- Carries a cantilevered beam on its front end and a drive lever on its rear end; swings up to 90° and back in every machine cycle.
- Datum: front face of the front bearing's inner ring, positive to the rear, in mm.
- Bearings: bore 35, width 17, at 0 to 17 and 97.9 to 114.9, with a loose spacer between. A self-locking nut M35 × 1.5, 8 wide, closes the stack.
- Beam hub: slit and clamped by an M10 screw, bore 35, from −8 forward to −82; key 10 × 8 × 56, middle at −45, on top.
- Lever hub: slit and clamped by an M8 screw, bore 30, from 125 to 174; key 8 × 7 × 36, middle at 150, underneath.
- Loads: 150 N m bending at the front bearing; 200 N m torque between the hubs at the end stop.
- Indoors, 300 a year.

Everything on this shaft is round apart from two keyways, so it is turned from C45 bar and the keyways are milled.

The bearings fix 35 mm. There, 150 N m gives 32M/πd³ = 36 MPa in bending, and the 200 N m on its way between the hubs adds 16T/πd³ = 24 MPa in torsion: together √(36² + 3 × 24²) = 55 MPa. The rear end steps down to 30 mm, where 200 N m gives 38 MPa in torsion before the keyway's notch. Both are modest for C45, so it needs no alloy steel. But the inside corner at the front bearing takes the full bending in every cycle, and left sharp it would multiply that stress by three or more. So both corners at the collar have a radius of 0.8 mm, which holds the factor to about 2.5 and the peak in bending to 36 × 2.5 = 90 MPa, and which the 1 mm corners of bearing and beam hub clear. The step to the lever seat has 0.4 mm, inside the lever hub's 0.5 mm chamfer.

One collar, 43 mm across and 8 mm long, does two jobs: the front bearing seats on its rear face and the beam hub on its front face. Bearings, spacer and nut all go on from the rear, past the thinner lever seat. About 10 mm of the 35 mm diameter is left behind the rear bearing for the nut's thread, which is cut on 3 mm further, under the bearing's ring, so that the nut reaches the ring before the thread runs out.

The keyways are 5 and 4 mm deep and lie on opposite sides, as the hubs ask. All entering ends have a 1 mm lead-in.

CAD program (build123d, mm):

```python
"""Swing shaft. Its axis is z, positive to the rear, and +x is up; the brief's datum lies at z = -46."""

import math
from build123d import *

X = Vector(1, 0, 0)
Z = Vector(0, 0, 1)
HEAD_X = (-48, 72)
BEARING = (35, 72, 17)  # 6207
CAP_SPIGOT = 2
SHIM_T = 1
END_PLAY = 0.1
BEARING_X = (HEAD_X[0] + CAP_SPIGOT, HEAD_X[1] - CAP_SPIGOT - SHIM_T - END_PLAY - BEARING[2])
LEVER_X = (79, 128)
LEVER_BORE = 30
SHAFT_X, COLLAR_D = (-128, LEVER_X[1]), 43
ROOT_KEY, LEVER_KEY = (10, 8, 56, -91), (8, 7, 36, 104)  # DIN 6885 width, height, length, middle
BEAM_X = (-808, -54)
COLLAR_R, STEP_R = 0.8, 0.4  # inside corners at the collar and the lever seat, clear of the bearing's and hubs' corners


def outline_face(corners):
    """The face inside corners (u, v) or (u, v, radius)."""
    points, bends = [Vector(*c[:2]) for c in corners], []
    for before, here, after, corner in zip(points[-1:] + points, points, points[1:] + points[:1], corners):
        a, b = (before - here).normalized(), (after - here).normalized()
        radius, half = corner[2] if len(corner) > 2 else 0, math.acos(max(-1, a.dot(b))) / 2
        back = radius / math.tan(half)
        bends.append((here + a * back, radius and here + (a + b).normalized() * (radius / math.sin(half) - radius), here + b * back))
    edges = []
    for (start, crown, end), following in zip(bends, bends[1:] + bends[:1]):
        if (end - start).length > 1e-6:
            edges.append(Edge.make_three_point_arc(start, crown, end))
        if (following[0] - end).length > 1e-6:
            edges.append(Edge.make_line(end, following[0]))
    face = Face(Wire(edges))
    return face if face.normal_at().Z > 0 else -face


def turned(profile, mode=Mode.ADD):
    """Revolves corners (diameter, z) or (diameter, z, radius) about Z."""
    revolve(Plane.XZ * outline_face([(c[0] / 2, *c[1:]) for c in profile]), Axis.Z, mode=mode)


SHAFT_FRONT = [(BEARING[0] - 2.02, SHAFT_X[0]), (BEARING[0] - 0.02, SHAFT_X[0] + 1), (BEARING[0] - 0.02, BEAM_X[1], COLLAR_R), (COLLAR_D, BEAM_X[1])]
SHAFT_REAR = [(COLLAR_D, BEARING_X[0]), (BEARING[0], BEARING_X[0], COLLAR_R), (BEARING[0], LEVER_X[0] - 1), (BEARING[0] - 2, LEVER_X[0]), (LEVER_BORE - 0.02, LEVER_X[0], STEP_R),
              (LEVER_BORE - 0.02, SHAFT_X[1] - 1), (LEVER_BORE - 2.02, SHAFT_X[1])]


def key_seat(key, d):
    """How far from the axis the keyway's floor lies in a shaft, and its roof in a hub (DIN 6885)."""
    return d / 2 - key[1] + 3, d / 2 + 3.3


with BuildPart() as shaft:
    turned([(0, SHAFT_X[0]), *SHAFT_FRONT, *SHAFT_REAR, (0, SHAFT_X[1])])
    for key, d, side in ((ROOT_KEY, BEARING[0], 1), (LEVER_KEY, LEVER_BORE, -1)):
        with BuildSketch(Plane(origin=(side * key_seat(key, d)[0], 0, key[3]), x_dir=Z, z_dir=X * side)):
            SlotOverall(key[2], key[0])
        extrude(amount=key[1], mode=Mode.SUBTRACT)

result = shaft.part
```
